On the squeegee of a floor-drying robot, a 3 mm rubber blade must be held evenly against the hollow front face of a curved steel wall, and changed when it wears. The wall's face has a radius of 805 mm, spans 335 mm to either side of the middle and stands from 20 to 47 mm above the floor, with M4 threads 34 mm up, in the middle and at 100, 200 and 300 mm to either side; the blade drags with about 45 N over its length. Dirty water and detergent run over it, hands wipe it daily, and 300 a year are required.

Seven screws alone would pinch the rubber at seven points and let it ripple between them. A continuous band spreads their grip. I make it from 20 x 2 mm stainless strip, rolled to its arc and drilled; 304 stands the dirty water without a coating.

With the 3 mm blade in between, the band's outer face needs a radius of 805 - 3 = 802 mm. Rolled to that, it lies on the rubber everywhere before a screw is tightened, and the screws only have to squeeze.

It covers the wall's full 670 mm and sits from 24 to 44 mm above the floor, centred on the screws. Its lower edge stays 4 mm above the wall's, so the blade can bend forward a little more freely than backward. The 5 mm holes give the M4 screws play for small errors in the arc. I choose strip with rounded edges, 0.5 mm in radius, which along its length cuts neither the blade nor the hand that wipes it. Its two ends, left as cut, would be square and sharp and could cut both, for the blade runs on 8 mm past them. So their corners are rounded to 3 mm and their edges to 0.5 mm, like the long ones.

The model, in CadQuery:

```python
"""Front band."""

import math
import cadquery as cq

SQ_FRONT = (-304, 805)  # y of the centre, and smaller radius, of the wall
SQ_WALL_HALF = 335
SQ_BAND_X = (-300, -200, -100, 0, 100, 200, 300)


def arc_angle(wall, x):
    """How far round a squeegee wall its point at x lies."""
    return math.asin(x / wall[1])


def on_arc(wall, grow, angle):
    return ((wall[1] + grow) * math.sin(angle), wall[0] + (wall[1] + grow) * math.cos(angle))


SQ_SCREW_Z, SQ_BAND_R = 34, 0.5  # the bands are strip with rolled edges of that radius
SQ_BAND_CORNER = 3  # at the bands' cut ends

wall, grow, t, low, high, half, hole = SQ_FRONT, -5, 2, 24, 44, SQ_WALL_HALF, 5
a = arc_angle(wall, half)
strip = (
    cq.Workplane("XY", origin=(0, 0, low))
    .moveTo(*on_arc(wall, grow, -a))
    .threePointArc(on_arc(wall, grow, 0), on_arc(wall, grow, a))
    .lineTo(*on_arc(wall, grow + t, a))
    .threePointArc(on_arc(wall, grow + t, 0), on_arc(wall, grow + t, -a))
    .close()
    .extrude(high - low)
)

# first the corners of the cut ends, then the edges all round both broad faces
strip = strip.edges().filter(lambda e: e.Length() < t + 0.1).fillet(SQ_BAND_CORNER)
strip = strip.faces().sort(lambda f: f.Area())[-2:].edges().fillet(SQ_BAND_R)

for x in SQ_BAND_X:
    b = arc_angle(wall, x)
    screw = cq.Plane(
        origin=(*on_arc(wall, grow, b), SQ_SCREW_Z),
        xDir=(0, 0, 1),
        normal=(math.sin(b), math.cos(b), 0),
    )
    strip = strip.cut(cq.Workplane(screw).circle(hole / 2).extrude(10, both=True))

result = strip
```
